- Outer body of the manifold half of a blind-mate coolant coupling. It catches a floating nose and seals on it.
- Heights are from the tail's tip.
- Tail: ISO 11926-3 stud, 7/8-14 UNF, 12.7 mm long, neck 19.63; tightened to 60 Nm.
- Nose: 14.3 ±0.01 mm, edge rounded 0.4, up to 2.4 mm off axis, leaning up to 0.5°. Throat 14.36 to 14.38, funnel 25° to the axis.
- Sleeve: 14.3 mm for 3.4 behind its face, then 15.85. Face rests at 35.9 and slides 14.2 tailward.
- A 14 × 1.78 O-ring must pass from sleeve to nose within 1.8 mm of travel.
- Stem disc, 16.95 × 1.5: underside at 2.2 on a DIN 472 17 × 1 circlip, 0.2 end play.
- The plug's rim lands on the mouth at 44.5.
- Water-glycol, 60 °C, copper in the loop; 20.7 bar test.
- Room: 32 mm across.
- 50,000 a year.

Stainless 316 resists the coolant beside copper, and turning from bar gives pore-free sealing bores.

- Sleeve and stem load from the tail, so the bores step down from there: 17 for the stem's disc, 16 for the sleeve, 14.6, then the 14.37 throat. One holding cuts them all.
- The step at 32.5 stops the sleeve.
- The O-ring's groove, 17.4 × 2.3, is centred 1.35 behind the sleeve's resting face. With the nose's 0.4 rounding, the ring is on the nose after 1.75 mm.
- The 18.9 mm mouth catches the rounded tip up to 2.7 mm off axis.
- The throat is only 3.8 mm long: 0.05 ÷ 3.8 allows 0.75° of lean. The 14.6 relief behind the groove keeps the guide that short.
- The neck carries the preload: 60 Nm ÷ (0.2 × 22.2 mm) = 13.5 kN over 102 mm², or 133 MPa against a yield of 205.
- Six 24 mm flats sit behind a 23 mm mouth, so a spanner passes over it.

The model, in FreeCAD:

```python
"""Socket body."""

from math import ceil, radians, tan
import FreeCAD as App
import Part
from FreeCAD import Vector

EDGE = 0.2  # edge break
CHAMFER = 0.3  # edges that a hand meets
GROOVE_EDGE = 0.1
FUNNEL_D = 18.9
SOCKET_BORE, FUNNEL_ANGLE = 14.37, 25
STROKE, SPARE = 13.2, 1  # valve travel when mated, and what is left beyond it
TRAVEL = STROKE + SPARE
SOCKET_TAIL = (22.225, 25.4 / 14, 12.7, 19.63, 2.8)  # 7/8-14 UNF, tightened to 60 Nm
NECK_R = 0.4  # under the shoulder
THREAD_DEPTH, THREAD_ROOT, THREAD_ANGLE = 0.613, 1 / 6, 60  # UN form; depth and root width in pitches
FLAT_RUNOUT = 0.5  # radius at the foot of the spanner flats
TAIL_CLIP = (17.8, 3.9, 2.1, 1.7, 4.4)
CLIP_T, CLIP_SLOT = 1, 1.1
CUP_TOP = 24.8
PLUG_L = 50
CAP_T = 2.4
SOCKET_L, MOUTH_D, MOUTH_Z, WAIST_D, WAIST_Z, WAIST_R = 44.5, 23, 37.7, 20, 31.7, 0.5
COLLAR_D, COLLAR_AF, COLLAR_FLAT_H, COLLAR_TOP, COLLAR_CHAMFER = 25.4, 24, 6.5, 24.6, 0.7
SPRING_BORE, CARRIER_BORE, TAIL_CLIP_Z = 16, 17, 1.2
INTERFACE_GROOVE_D, INTERFACE_GROOVE_W, INTERFACE_LAND = 17.4, 2.3, 0.2
RELIEF_D = 14.6  # below the groove, so that only the throat guides the nose, which may lean 0.75 degrees at the tightest fit
FACE_Z = SOCKET_L - (PLUG_L - CUP_TOP - CAP_T) + TRAVEL  # the cap meets the mouth at full travel
INTERFACE_GROOVE_Z = FACE_Z - INTERFACE_LAND - INTERFACE_GROOVE_W  # seals on the nose within 1.75 of travel
SLEEVE_L = 3.4
CARRIER_T = 1.5
CARRIER_PLAY = 0.2
STEM_Z = TAIL_CLIP_Z + CLIP_T


def taper(d1, d2, angle):
    """Length of a cone between two diameters."""
    return abs(d1 - d2) / 2 / tan(radians(angle))


def half_section(*corners):
    """Half section of a turned piece, from (diameter, z) corners."""
    points = [Vector(d / 2, 0, z) for d, z in corners]
    return Part.Face(Part.makePolygon(points + points[:1]))


def rims(piece, *places):
    """The circular edges at (diameter, z)."""
    return [
        e for e in piece.Edges
        if isinstance(e.Curve, Part.Circle)
        and any(abs(2 * e.Curve.Radius - d) < 0.001 and abs(e.Curve.Center.z - z) < 0.001 for d, z in places)
    ]


def ring(d1, d2, z, height):
    """A ring of rectangular section: what the circlip's groove takes away."""
    base = Vector(0, 0, z)
    return Part.makeCylinder(max(d1, d2) / 2, height, base).cut(Part.makeCylinder(min(d1, d2) / 2, height, base))


def stud_end(thread, pitch, length, neck_d, neck_w):
    """Corners of a tail, from its chamfered tip through the O-ring's neck to the shoulder."""
    flank = taper(thread, neck_d, 45)
    return [(neck_d, 0), (thread, flank), (thread, length - neck_w - flank), (neck_d, length - neck_w), (neck_d, length)]


def thread_turns(thread, pitch, length, neck_d, neck_w):
    """The groove of a tail's thread, turn by turn, from before the tip into the neck."""
    root, height = thread / 2 - THREAD_DEPTH * pitch, THREAD_DEPTH * pitch + 0.05
    narrow = THREAD_ROOT * pitch / 2
    wide = narrow + height * tan(radians(THREAD_ANGLE / 2))
    helix = Part.Wire(Part.makeHelix(pitch, pitch, root))
    profile = Part.makePolygon([
        Vector(root, 0, -narrow),
        Vector(root + height, 0, -wide),
        Vector(root + height, 0, wide),
        Vector(root, 0, narrow),
        Vector(root, 0, -narrow),
    ])
    turn = helix.makePipeShell([profile], True, True)
    return [turn.translated(Vector(0, 0, k * pitch)) for k in range(-1, ceil((length - neck_w) / pitch))]


def spanner_flats(across, top, height):
    """What six short flats take away."""
    flat = Part.makeBox(height / 3, 2 * across / 5, 2 * height, Vector(across / 2, -across / 5, top - height))
    flat = flat.makeFillet(FLAT_RUNOUT, [e for e in flat.Edges if abs(e.Curve.Direction.y) > 0.9])
    return [flat.rotated(Vector(0, 0, 0), Vector(0, 0, 1), k * 60) for k in range(6)]


shoulder, stop, carrier_seat = SOCKET_TAIL[2], FACE_Z - SLEEVE_L, STEM_Z + CARRIER_T + CARRIER_PLAY
seal_top = INTERFACE_GROOVE_Z + INTERFACE_GROOVE_W
body = half_section(
    *stud_end(*SOCKET_TAIL), (COLLAR_D, shoulder), (COLLAR_D, COLLAR_TOP), (WAIST_D, COLLAR_TOP),
    (WAIST_D, WAIST_Z), (MOUTH_D, MOUTH_Z), (MOUTH_D, SOCKET_L), (FUNNEL_D, SOCKET_L),
    (SOCKET_BORE, SOCKET_L - taper(FUNNEL_D, SOCKET_BORE, FUNNEL_ANGLE)), (SOCKET_BORE, seal_top),
    (INTERFACE_GROOVE_D, seal_top), (INTERFACE_GROOVE_D, INTERFACE_GROOVE_Z),
    (RELIEF_D, INTERFACE_GROOVE_Z), (RELIEF_D, stop), (SPRING_BORE, stop), (SPRING_BORE, carrier_seat),
    (CARRIER_BORE, carrier_seat), (CARRIER_BORE, 0),
).revolve(Vector(0, 0, 0), Vector(0, 0, 1), 360)
body = body.makeFillet(NECK_R, rims(body, (SOCKET_TAIL[3], shoulder)))
body = body.makeFillet(WAIST_R, rims(body, (WAIST_D, COLLAR_TOP)))
body = body.makeChamfer(COLLAR_CHAMFER, rims(body, (COLLAR_D, COLLAR_TOP)))
body = body.makeChamfer(CHAMFER, rims(body, (MOUTH_D, SOCKET_L)))
body = body.makeChamfer(EDGE, rims(body, (COLLAR_D, shoulder), (CARRIER_BORE, 0)))
body = body.makeChamfer(
    GROOVE_EDGE, rims(body, (SOCKET_BORE, seal_top), (RELIEF_D, INTERFACE_GROOVE_Z), (RELIEF_D, stop)))
body = body.cut(ring(SPRING_BORE, TAIL_CLIP[0], TAIL_CLIP_Z, CLIP_SLOT))
body = body.cut(spanner_flats(COLLAR_AF, COLLAR_TOP, COLLAR_FLAT_H))
for turn in thread_turns(*SOCKET_TAIL):
    body = body.cut(turn)

result = body
Part.show(result)
```
